On a folding drone arm, a carbon tube is bonded into a metal socket, and a threaded lock sleeve slides round that socket. Design a cover for the socket that also limits the sleeve.

Distances run outward along the arm from the end of the socket's thread:

- Socket: 45 mm outside, from 0 to 42 mm. Beyond it the tube is 40 mm.
- Two opposite M3 threads in the socket at 35 mm. Their screws must also reach the tube.
- The sleeve has a 54 mm bore. Its O-ring, 2 mm thick, sits in a groove of 56.4 mm diameter, 5.3 to 8 mm out when locked. It should be squeezed 10 to 15% there, so that the sleeve can't shake loose.
- Unscrewed by 14 mm, the sleeve's inner shoulder, 48 to 56 mm in diameter, must stop at 0. Hand force through the thread: about 500 N.
- Pesticide spray; 9,000 a year.

The O-ring settles the outside. At 12% squeeze it needs a 1.76 mm gap, so the cover measures 52.9 mm under the locked ring. The wall tapers by 0.6 degrees toward the tube for the mould; the drag fades as the sleeve is undone, when it is no longer wanted.

Injection moulding in glass-filled nylon suits 9,000 a year. A solid sleeve from 45 to 53 mm would be 4 mm thick, so the wall is 2 mm and six ribs centre it on the socket. Four of them stand in pairs beside the screws, where they keep the heads from pressing the wall in.

The front rim, 49 to 52 mm across, lies in the path of the sleeve's shoulder and stops it. At 500 N it sees about 2 MPa, and the two screws carry 250 N each. The far end closes round the tube with about 0.4 mm to spare, which hides the glue joint.

CAD program (build123d, mm):

```python
"""Shroud. Covers the socket, and stops the sleeve when it is undone. z runs outward along the arm from the end of the socket's thread;
THREAD_END, SOCKET_END and SHROUD_SCREW_X are measured from the arm's fold pin."""

import math
from build123d import *

CLEAR = {3: 3.4, 4: 4.5, 5: 5.5, 6: 6.6}
THREAD_END = 74
SOCKET_D = 45
SOCKET_END = 116
SHROUD_D, SHROUD_WALL, SHROUD_LEAD, SHROUD_RIBS, SHROUD_SCREW_X = 53, 2, 0.8, (-8, 8, 90, 172, 188, 270), 109
TUBE_D = 40


def tan(degrees):
    return math.tan(math.radians(degrees))


def outline(points, plane=Plane.XY, radius=0):
    """A closed sketch through the points, its corners rounded."""
    with BuildSketch(plane) as sketch:
        with BuildLine():
            Polyline(*points, close=True)
        make_face()
        if radius:
            fillet(sketch.vertices(), radius)
    return sketch.sketch


def half_section(profile):
    """Half of a round piece's section, from (radius, height) points, to revolve about z."""
    return outline(profile, Plane.XZ)


def rod(start, end, diameter, end_diameter=None):
    start, end = Vector(start), Vector(end)
    plane = Plane(start, z_dir=end - start)
    if end_diameter:
        return Solid.make_cone(diameter / 2, end_diameter / 2, (end - start).length, plane)
    return Solid.make_cylinder(diameter / 2, (end - start).length, plane)


SHROUD_L, SHROUD_DRAFT = SOCKET_END - THREAD_END, 0.6

lean, bore = SHROUD_L * tan(SHROUD_DRAFT), SHROUD_D / 2 - SHROUD_WALL
with BuildPart() as shroud:
    revolve(half_section([(SHROUD_D / 2 - 0.5, 0), (SHROUD_D / 2, SHROUD_LEAD), (SHROUD_D / 2 - lean, SHROUD_L + SHROUD_WALL),
                          (TUBE_D / 2 + 0.5, SHROUD_L + SHROUD_WALL), (TUBE_D / 2 + 0.4, SHROUD_L), (bore - lean, SHROUD_L), (bore, 0)]), Axis.Z)
    with BuildSketch(Plane.XY.offset(SHROUD_L)):  # ribs centre it, and carry the screws' heads
        with Locations(*[Rot(0, 0, turn) * Pos(bore - 1, 0) for turn in SHROUD_RIBS]):
            Rectangle(2 * (bore - 1 - SOCKET_D / 2 - 0.05), 1.6)
    extrude(amount=-14, taper=0.6)
    fillet(shroud.faces().sort_by(Axis.Z)[-1].outer_wire().edges(), 1.5)
    add(rod((-SHROUD_D, 0, SHROUD_SCREW_X - THREAD_END), (SHROUD_D, 0, SHROUD_SCREW_X - THREAD_END), CLEAR[3]), mode=Mode.SUBTRACT)

result = shroud.part
```
